- Journal for the lower end of an insulating drive link; it also sets the link's position, pole by pole.
- Sits between two crank arms whose inner faces are 17.5 mm apart. One M8 bolt passes through 8.2 mm holes in both arms and clamps everything between them.
- From the first arm's face: the link is 10 mm thick with a 16 mm eye, and needs 0.5 mm of side play. The remaining 7 mm is free.
- The link's end must shift at least 1.5 mm either way, with the bolt loose and a spanner from the side.
- Pull or push: up to 360 N, while the link swings on it.
- Greased, indoors, no other upkeep.
- 900 a year, three in each switch.

Boring the bolt hole off centre makes the journal its own adjuster: turn it, and the link's end moves. A throw of 2 mm covers the 1.5 mm asked for. More would thin the wall, which is already 1.85 mm beside the bolt hole.

The journal is 15.9 mm across and 10.5 mm long, so the link runs free when the arms are clamped. A hexagon head fills the other 7 mm. At 18 mm across flats it keeps the link in place and takes a thin spanner, under 7 mm thick. An ordinary one of this size is often about 8 mm thick, and does not go in between link and arm.

The clamped bolt has little to hold: 360 N at 2 mm tries to turn the piece with 0.7 N m, and the link's friction on the journal adds 0.4 N m at a coefficient of 0.15, which makes 1.1 N m.

Hexagon bar in free-cutting stainless gives the head without milling and does not rust under the link. The journal is turned, and the 8.2 mm hole drilled and reamed in a jig.

The part in build123d (millimetres):

```python
"""Link eccentric. The link's journal, bolted between the crank arms. It is turned until the toggles that clamp its pole's switch blades stand past centre as the shaft meets its stop.

z = 0 is the head's inner face. The journal's end, at z = 10.5, lies on the first arm's face, and the head's outer face, at z = -7, on the second arm's.
"""

from build123d import *

crank_thread = 8
link_slot = 10.5
eccentric_d, eccentric_throw, eccentric_flats, eccentric_head = 16, 2, 18, 7
easy = 0.1
free = 0.2
ON = (Align.CENTER, Align.CENTER, Align.MIN)

with BuildPart() as eccentric:
    with BuildSketch():
        RegularPolygon(eccentric_flats / 2, 6, major_radius=False)
    extrude(amount=-eccentric_head)
    Cylinder((eccentric_d - easy) / 2, link_slot, align=ON)
    chamfer(eccentric.edges().group_by(Axis.Z)[-1], 0.3)
    with Locations((0, eccentric_throw)):
        Hole((crank_thread + free) / 2)

result = eccentric.part
```
